An outdoor robot carries its battery on a removable plate that closes an opening in its floor from below. Design that plate; 120 are needed a year. Positions are from the opening's centre, x across and y along the robot.

- Opening: 306 × 196 mm, corner radius 5 mm.
- Ten closed M5 nuts in the floor, at (±164, ±109), (±164, 0) and (±55, ±109) mm.
- A seal, 2 mm thick when clamped, lies between floor and plate.
- Battery: 11.5 kg, stiff flat base 300 × 190 mm with edges rounded 4 mm, centred on the plate. Shocks reach 3 g.
- Water that collects on the plate must leave through two bought drains, thread M8 × 1, hexagon 13 mm across and 4 mm high.
- Nothing may hang more than 12 mm below the floor's underside.
- Rain, road spray, -25 to 50 °C.

The plate has to carry the battery, seal the floor and drain it. A flat piece does all three, so I laser cut it from 3 mm 5052 sheet and powder coat it.

At 3 g the battery presses with 11.5 × 9.81 × 3 = 338 N. Its stiff base bears close to the edge, about 18 mm inside the long screw rows. Half the load on each 300 mm side gives 169 × 18 / 450 mm³ = 7 MPa, so ribs or a folded rim aren't needed.

The outline is 352 × 242 mm with 8 mm corners. That gives the seal a 23 mm band round the opening and leaves 12 mm from each screw's centre to the edge. The ten holes are 5.5 mm.

The drains sit at (0, ±94) mm, under the battery's rounded edges, where water can reach them. Seal, plate and drain heads together hang 2 + 3 + 4 = 9 mm below the floor.

CAD program (FreeCAD, mm):

```python
"""Hatch."""

import FreeCAD as App
import Part
from FreeCAD import Vector

SHEET = 3
HATCH = (352, 242)
HATCH_R = 8
HATCH_SCREWS = (328, 218)
HATCH_MID_X = 55
DRAINS = (0, 188)
DRAIN_D = 8
CLEAR = {2: 2.4, 3: 3.4, 4: 4.5, 5: 5.5, 6: 6.6, 8: 9}


def grid(dx, dy, about=(0, 0)):
    """The corners of a rectangle, or the ends of a line if one side is 0."""
    return [(about[0] + x, about[1] + y) for x in sorted({-dx / 2, dx / 2}) for y in sorted({-dy / 2, dy / 2})]


HATCH_HOLES = grid(*HATCH_SCREWS) + grid(HATCH_SCREWS[0], 0) + grid(2 * HATCH_MID_X, HATCH_SCREWS[1])

hatch = Part.makeBox(HATCH[0], HATCH[1], SHEET, Vector(-HATCH[0] / 2, -HATCH[1] / 2, 0))
hatch = hatch.makeFillet(HATCH_R, [e for e in hatch.Edges if e.BoundBox.ZLength > SHEET / 2])

holes = [Part.makeCylinder(CLEAR[5] / 2, SHEET + 2, Vector(x, y, -1)) for x, y in HATCH_HOLES]
holes += [Part.makeCylinder(DRAIN_D / 2, SHEET + 2, Vector(x, y, -1)) for x, y in grid(*DRAINS)]

result = hatch.cut(holes)
Part.show(result)
```
